- Joins one end of a robot's front bumper bar to its body.
- The bar is a 12.7 mm steel rod that meets the body squarely. Its end is tapped M6.
- The body offers an M6 thread 15 mm outward of the rod's axis, in a 12.7 mm thick steel lug behind a plastic panel. The panel ends 26 mm outward of the rod.
- The foot lies flat on the panel. Once the bar is on, only the front can be reached.
- Loads for each foot: 150 N straight in, when the robot drives against a wall; 200 N upward, 43 mm out, when someone lifts the front by the bar.
- It is seen and touched by the public. 24 a year.

The rod covers its own screw, so the fixing to the body has to stand beside it. The foot is a round-ended strip, 35 × 20 mm, with two 6.6 mm holes 15 mm apart. That leaves over 3 mm between the rod and a button head. The rod's screw goes in from behind, in a 13.8 mm countersink, so the back lies flat on the panel.

Lifting is the worse load: 200 × 43 = 8.6 N m twists the strip between its holes, or 8,600 / (0.28 × 20 × 4.76²) = 68 MPa. Steel of 4.76 mm carries that easily and is thick enough for the countersink. The strip is laser-cut, tumbled to take off sharp edges, and chromed.

CAD program (OpenSCAD, mm):

```openscad
// Bumper foot. Screwed to the rod from behind, and bolted to the chassis from in front.

$fn = 96;

PLATE = 4.76;
FOOT_W = 20;
FOOT_PITCH = 15;  // the bolt stands beside the rod
COUNTERSINK = 13.8;
CLEAR = 6.6;  // M6 clearance hole
eps = 0.01;

module slot(pitch, width) {
    hull()
        for (x = [0, pitch])
            translate([x, 0])
                circle(d = width);
}

// 90 degree countersink, opening at z = 0
module countersink(d, hole_d) {
    translate([0, 0, -eps])
        cylinder(h = (d - hole_d) / 2 + eps, r1 = d / 2 + eps, r2 = hole_d / 2);
}

difference() {
    linear_extrude(PLATE)
        slot(FOOT_PITCH, FOOT_W);

    for (x = [0, FOOT_PITCH])
        translate([x, 0, -eps])
            cylinder(h = PLATE + 2 * eps, d = CLEAR);

    countersink(COUNTERSINK, CLEAR);
}
```
